Where a conveyor belt runs onto its end drum, a guard bar closes the gap, and it must follow the drum when the belt is tensioned. It is therefore held by the bearings' own M12 studs. Design the piece that ties the guard to one stud.

From the stud's axis, the bearing's foot ends 22 mm away on the guard's side, and its housing rises 15.5 mm away on the other. The guard's upright side plate, 4 mm thick, has its outer face 24.5 mm toward the boom's middle. A thrust block 32 mm wide stands against the foot's end and is also to be held by this piece. The nut's washer is 24 mm across. A sack can press the guard with 245 N per stud, 58 mm from it. Outdoor use; 1,200 a year.

Clamping under the existing nut needs only a flat plate, laser-cut from 4 mm S235, the same thickness as the side plate it is welded to.

It measures 40.5 × 34.5 mm, with a 13.5 mm hole for the stud. Each edge has a task. One meets the side plate at 24.5 mm. One is flush with the foot's end at 22 mm, where the thrust block is welded on. The back edge lies 12.5 mm from the stud: that carries the whole washer and still clears the housing by 3 mm. The outer edge is at 16 mm.

A sack's 245 N comes in through the side plate, so it twists the strip between that plate and the washer's rim, 12.5 mm long and 34.5 mm wide. The force acts 53 mm from the strip's middle line: 245 × 53 / 171 mm³ = 76 MPa in shear. It also bends the strip, with 245 × 12.5 / 92 mm³ = 33 MPa. Together that is √(33² + 3 × 76²) = 136 MPa, against a yield strength of 235 MPa.

The part in build123d (millimetres):

```python
"""Nip ear."""

from build123d import *

CHORD_W = 40
CHORD_IN = 322  # from the boom's middle to the back of the steel channel under the bearing
SIDE_X = CHORD_IN + CHORD_W / 2
BLOCK_L = 165
BLOCK_BOLTS = 121
NIP_X = 313.5
NIP_T = 4
NIP_EAR = 16
NIP_EAR_YS = (-12.5, (BLOCK_L - BLOCK_BOLTS) / 2)
METRIC = {4: (7, 2.8, 3.2, 4.3, 9, 0.8, 4.5), 5: (8, 3.5, 4.7, 5.3, 10, 1, 5.5), 6: (10, 4, 5.2, 6.4, 12, 1.6, 6.6), 8: (13, 5.3, 6.8, 8.4, 16, 1.6, 9),
          10: (16, 6.4, 8.4, 10.5, 20, 2, 11), 12: (18, 7.5, 10.8, 13, 24, 2.5, 13.5), 16: (24, 10, 14.8, 17, 30, 3, 17.5), 20: (30, 12.5, 18, 21, 37, 3, 22)}
CLEAR = {d: row[6] for d, row in METRIC.items()}

near, far = NIP_EAR_YS
with BuildPart() as ear:
    with BuildSketch():
        with Locations((-NIP_EAR, near)):
            Rectangle(NIP_EAR + SIDE_X - NIP_X - NIP_T, far - near, align=Align.MIN)
        Circle(CLEAR[12] / 2, mode=Mode.SUBTRACT)
    extrude(amount=NIP_T)

result = ear.part
```
